A diver pulls this key out of an underwater vehicle to stop its thrusters.
- It stands upright in a round socket of 14.4 mm bore. The bore runs from a closed floor (datum) to 23 mm above it, where the socket is 24 mm across. Its mouth has a 1 mm chamfer, and a 3 mm hole in its side, 13 mm above the floor, lets water in and out under the key.
- A bought magnet, 10 mm across and 10 mm long, must rest at the floor, where it works a switch on the other side.
- The key must stay in when the vehicle rolls over, yet come out with a straight pull by a wet or gloved hand.
- A 2 mm cord ties it to the vehicle.
- A knock or grab may put 200 N sideways on its top.
- It must be easy to spot in a pool.
- Chlorinated water; one a year.

A 14 mm stem runs in the 14.4 mm bore, and a 2 mm O-ring near its top gives the friction that holds it. The groove's root is 11 mm across, which squeezes the ring by 15 %. The holding force is to be tried by hand.

The key is turned from 6061 bar and anodised red. A pocket in the stem's lower end takes the magnet flush, with almost 2 mm of wall round it. The magnet is glued in: left behind in the socket, it would keep the thrusters running.

The knob is 32 mm across and 22 mm high. Its underside starts 20 mm across, half a millimetre above the socket, and flares outward over 8 mm of height so that fingers get under it. A 3 mm cross hole through the knob takes the cord.

The weakest section is the groove. With 200 N at the very top, 27 mm above it, bending is at most 200 x 27 / 131 = 41 MPa, far below the alloy's yield.

The model, in CadQuery:

```python
"""Stop key."""

import cadquery as cq

GROOVE_W = {3: 4, 2: 2.7}  # by the cord
SOCKET_H = 19
KEY_D, KEY_H, KEY_STEM_D, KEY_CORD, KEY_GROOVE_Z = 32, 22, 14, 2, 17
LANYARD_HOLE_D = 3
LANYARD_KEY_Z = 15
MAGNET_D, MAGNET_H, KEY_SUNK, KEY_BORE = 10, 10, 4, 14.4  # KEY_SUNK: the bore goes this much deeper than SOCKET_H, into the vehicle's hull

KEY_STEM_L = SOCKET_H + KEY_SUNK + 0.5
KEY_ROOT = KEY_BORE / 2 - 0.85 * KEY_CORD
STOP_KEY = [
    (0, 0),
    (KEY_STEM_D / 2 - 0.5, 0),
    (KEY_STEM_D / 2, 0.5),
    (KEY_STEM_D / 2, KEY_GROOVE_Z - GROOVE_W[KEY_CORD] / 2),
    (KEY_ROOT, KEY_GROOVE_Z - GROOVE_W[KEY_CORD] / 2),
    (KEY_ROOT, KEY_GROOVE_Z + GROOVE_W[KEY_CORD] / 2),
    (KEY_STEM_D / 2, KEY_GROOVE_Z + GROOVE_W[KEY_CORD] / 2),
    (KEY_STEM_D / 2, KEY_STEM_L),
    (KEY_D / 2 - 6, KEY_STEM_L),
    (KEY_D / 2, KEY_STEM_L + 8),
    (KEY_D / 2, KEY_STEM_L + KEY_H - 3),
    (KEY_D / 2 - 3, KEY_STEM_L + KEY_H),
    (0, KEY_STEM_L + KEY_H),
]
KEY_EYE = (
    cq.Workplane("XZ", origin=(0, 0, KEY_STEM_L + LANYARD_KEY_Z))
    .circle(LANYARD_HOLE_D / 2)
    .extrude(KEY_D, both=True)
)

result = (
    cq.Workplane("XZ")
    .polyline(STOP_KEY)
    .close()
    .revolve(360, (0, 0), (0, 1))
    .faces("<Z")
    .workplane(origin=(0, 0, 0))
    .hole(MAGNET_D + 0.1, MAGNET_H)
    .cut(KEY_EYE)
)
```
